A glue head's heater block runs at 200 °C with 230 V leads above it. Fingers must reach neither.

Datum: the block's top, at its left front corner; x right, y back, z up. Down to z = -51 the block is 28 mm in x and 26 mm in y. There a shelf, as wide and as hot, runs on back to y = 76, with a 7 mm radius in the corner. The glue hose is screwed into it at x = 14, y = 60, and the hose's 46 mm cuff begins at z = -22. A glue valve stands in front, x 3 to 25 and y -22 to 0, its top at z = -44. Above it a thermal fuse, 16 mm in diameter, is screwed to the block's front at x = 21.5, z = -24, and reaches forward to y = -18. A lower cover begins at z = -49; it is open at the top and reaches back to y = 82. On the left, a support 16 mm deep (y 0 to 16) meets the block from z = -46 to -2. On the right, two ceramic spacers, 8 mm in diameter and 6 mm long, will stand on the block at y = 9, z = -10 and -38; they go in after the cover, and an air valve is screwed against them. A snap-in connector with a 16 mm stem sits above, on the axis x = 14, y = -2, its seat at z = 92. The cover comes down from above. 100 a year.

The walls stand only 2 to 6 mm from a 200 °C block and enclose mains leads. Sheet metal would get hot and need earthing, and nylon would soften. Glass-filled PPS bears the heat and insulates, so I accept a mould even at 100 a year.

The lower part is 42 × 60 mm and covers the block's upper part and the valve's top. It doesn't cover the shelf, which lies bare from y = 32 to 76, and a finger reaches it through the 27 mm gap under the hose's cuff. I ask the hose's designer for a block of silicone sponge that bears 230 °C to fill this gap: 46 mm wide, 50 mm deep and 27 mm high, with a 22 mm hole for the hose's nut and a slit, so that it goes on after the hose. It stands on the lower cover's rim, against this cover's rear wall, and the head must not be heated without it. A 28 mm square tower rises from the cover's lower part to the connector, with a 16.4 mm hole in its roof, and gives the leads room to bend. Walls are 2.25 mm throughout, so they cool evenly, with one degree of draft.

A notch in the left wall, open at the bottom, lets the cover slide down past the support, with 1.3 mm each side at the notch's foot and 0.5 mm at its top. Two 8.2 mm holes on the right take the ceramic spacers, which carry the cover. They lie across the pull, so they are drilled afterwards in a jig, which saves slides in the mould.

The spacers are plain, so they don't hold the cover in x: with a smooth wall it could slide 1.8 mm to the left, until its right wall touched the hot thermal fuse. So that wall has two upright ribs inside, 2.4 mm high, at y = 2 and 22, from the foot to the roof. They meet the block after 0.5 mm, and as the fuse stands only 1.5 mm out from the block's side, only their edges can touch the hot metal. They thin from 1.6 mm at the roof to 1 mm at the foot, so that the mould's core draws.

The part in CadQuery (millimetres):

```python
"""Upper head cover. The axes point as in the brief, but its datum lies at x = -23, y = 2, z = -158 here."""

import math
import cadquery as cq

HEAD_X = -9
COVER_WALL = 2.25
COVER_X, COVER_Y, COVER_Z = (-31, 11), (-26, 34), (-206, -135)
TOWER, TOP = 28, -66
RIBS_Y, RIB_HIGH, RIB_FOOT, RIB_ROOF = (4, 24), 2.4, 1, 1.6  # inside the right wall; foot and roof: their thickness there
SOLENOID_SCREWS = [(11, -168), (11, -196)]
SPACER_Y, SPACER_TOP = (2, 18), -160
TOWER_AT = (HEAD_X, 0)
BEAD_D = 8  # ceramic spacer between the hot block and what is screwed to it


def rounded_row(width, depth, radius, inset=0):
    return (
        cq.Sketch()
        .rect(width - 2 * inset, depth - 2 * inset)
        .vertices()
        .fillet(max(radius - inset, 1))
    )


def upper_cover_skin(inset=0):
    """Its walls have a degree of draft."""
    body = (
        cq.Workplane("XY", origin=(sum(COVER_X) / 2, sum(COVER_Y) / 2, COVER_Z[0]))
        .placeSketch(rounded_row(COVER_X[1] - COVER_X[0], COVER_Y[1] - COVER_Y[0], 7, inset))
        .extrude(COVER_Z[1] - COVER_Z[0] - inset, taper=1)
        .faces(">Z")
        .edges()
        .chamfer(2 - inset / 2)
    )
    tower = (
        cq.Workplane("XY", origin=(*TOWER_AT, COVER_Z[1] - inset))
        .placeSketch(rounded_row(TOWER, TOWER, 5, inset))
        .extrude(TOP - COVER_Z[1], taper=1)
    )
    return body.union(tower)


def upper_cover_room():
    """The cover's hollow. It leaves two ribs on the right wall, which keep that wall off the hot block and its fuse."""
    edge = cq.Plane(
        origin=(COVER_X[1] - COVER_WALL - RIB_HIGH, 0, COVER_Z[0]),
        xDir=(0, 1, 0),
        normal=(1, 0, math.tan(math.radians(1))),
    )  # leans as the wall does
    top = COVER_Z[1] - COVER_Z[0]
    room = upper_cover_skin(COVER_WALL)
    for y in RIBS_Y:
        rib = (
            cq.Workplane(edge)
            .polyline([
                (y - RIB_FOOT / 2, -1),
                (y + RIB_FOOT / 2, -1),
                (y + RIB_ROOF / 2, top),
                (y - RIB_ROOF / 2, top),
            ])
            .close()
            .extrude(RIB_HIGH + 1)
        )
        room = room.cut(rib)
    return room


bore = cq.Workplane("XY", origin=(*TOWER_AT, TOP)).circle(16.4 / 2).extrude(-COVER_WALL)

spacer_gap = (
    cq.Workplane("XY", origin=(COVER_X[0] + 2, sum(SPACER_Y) / 2, COVER_Z[0]))
    .rect(8, SPACER_Y[1] - SPACER_Y[0] + 2 * 1.3)
    .extrude(SPACER_TOP + 0.5 - COVER_Z[0], taper=1)
)

screw_holes = (
    cq.Workplane("YZ", origin=(COVER_X[1], 0, 0))
    .pushPoints(SOLENOID_SCREWS)
    .circle((BEAD_D + 0.2) / 2)
    .extrude(-(COVER_WALL + 1.5))
)

result = (
    upper_cover_skin()
    .cut(upper_cover_room())
    .cut(bore)
    .cut(spacer_gap)
    .cut(screw_holes)
)
```
